Inside a glider's dry pressure hull, each of the two end domes carries an equipment module on four posts. Design the post. The dome's flat inner face is the datum. It has M8 threads, 16 mm deep, on a 112 mm circle. The module's first plate is 6 mm thick with its near face at 134 mm, and it is held by M6 × 20 screws through 6.6 mm holes. Plugs and cables crowd the space between, and on the front dome a pipe fitting 12 mm across passes one post, with its axis 14.6 mm from the post's. So keep the post slim, within 16 mm across.

The heavier module is about 40 kg. When the glider stands on end, its four posts carry all of it; lying level, the hull's bore takes the far end. The posts go in before the plate, by hand, with the dome on a bench; on the front dome the valve block and its pumps already stand between them. Eight per glider, 32 a year.

On end each post carries 40 × 9.81 / 4 = 98 N. The smallest section is the 6 mm relief of the stud, 28 mm², so the stress is 3.5 MPa.

Lying level asks more. The posts then carry up to half the module sideways, 49 N each. Held square at both ends, a post bends with 49 × 134 / 2 = 3,300 N mm. In a loose post the relief would take that alone, at 155 MPa. Tightened to 5 N m, which pulls with about 3 kN, the hexagon stays shut on the dome and takes the bending itself, at 14 MPa. Aluminium 6061-T6, which yields at about 275 MPa, is strong enough and light, but the posts must be tight.

The body is 13 mm hexagon bar, 134 mm long. The hexagon lets an ordinary spanner tighten the post wherever along its length there is room, without milled flats. Over its corners it measures 15 mm, within the 16 mm allowed, and clears the pipe fitting by 1.1 mm.

One end is turned down to an M8 stud, 14 mm long, which stops 2 mm short of the bottom of the dome's thread. The relief under the shoulder lets the hexagon seat flat on the dome. The other end has an M6 thread 17 mm deep; the screw enters it by 14 mm after the 6 mm plate. Everything is done on the lathe.

The model, in FreeCAD:

```python
"""Dome post."""

import math

import FreeCAD as App
import Part
from FreeCAD import Vector

PITCH = {3: 0.5, 4: 0.7, 5: 0.8, 6: 1, 8: 1.25, 10: 1.5}
TUBE_L = 800
MIDDLE_WEB = 14
RECESS = 14
RING_WEB = 21
GASKET_T = 1
TUBE_X, RING_SEAT = MIDDLE_WEB / 2 + GASKET_T, RECESS + RING_WEB
RING_X = TUBE_X + TUBE_L + GASKET_T + RING_SEAT  # outer face of each end ring
RIM_X = RING_X - RECESS
DOME_FLAT = 132
FLAT_X = RIM_X + DOME_FLAT
HEX = 13
PLATE_T = 6
DOME_PLATE_X = 822  # inboard face of the plate on each dome
DOME_POST = FLAT_X - DOME_PLATE_X - PLATE_T


def profile(*corners):
    """Half the section of a round piece. Each corner is (diameter, z)."""
    points = [Vector(d / 2, 0, z) for d, z in corners]
    return Part.Face(Part.makePolygon(points + points[:1]))


def sunk(top, *steps):
    """A hole sunk along -z from the height top, in steps of (diameter, depth)."""
    bores = [Part.makeCylinder(d / 2, depth, Vector(0, 0, top - depth)) for d, depth in steps]
    return bores[0].multiFuse(bores[1:]) if bores[1:] else bores[0]


def tapped(top, d, depth):
    """A blind metric thread; the core hole goes three pitches deeper."""
    pitch = PITCH[d]
    return sunk(top, (d, depth), (round(d - pitch + 0.001, 1), depth + 3 * pitch))


def hexagon(flats):
    radius = flats / 2 / math.cos(math.radians(30))
    angles = [math.radians(60 * i) for i in range(6)]
    points = [Vector(radius * math.cos(a), radius * math.sin(a), 0) for a in angles]
    return Part.Face(Part.makePolygon(points + points[:1]))


def stud(d, length):
    """The section of a threaded stud under z = 0, with its relief."""
    relief = d - 1.6 * PITCH[d]
    return profile((0, -length), (relief, -length), (d, (d - relief) / 2 - length), (d, -2.5), (relief, -2.5), (relief, 0), (0, 0))


def spacer_rod(length, stud_d, stud_l):
    """A hexagon with a stud under z = 0 and an M6 thread in its far end."""
    rod = hexagon(HEX).extrude(Vector(0, 0, length))
    rod = rod.fuse(stud(stud_d, stud_l).revolve(Vector(0, 0, 0), Vector(0, 0, 1), 360))
    return rod.cut(tapped(length, 6, 17)).removeSplitter()


def make_dome_post():
    return spacer_rod(DOME_POST, 8, 14)


result = make_dome_post()
Part.show(result)
```
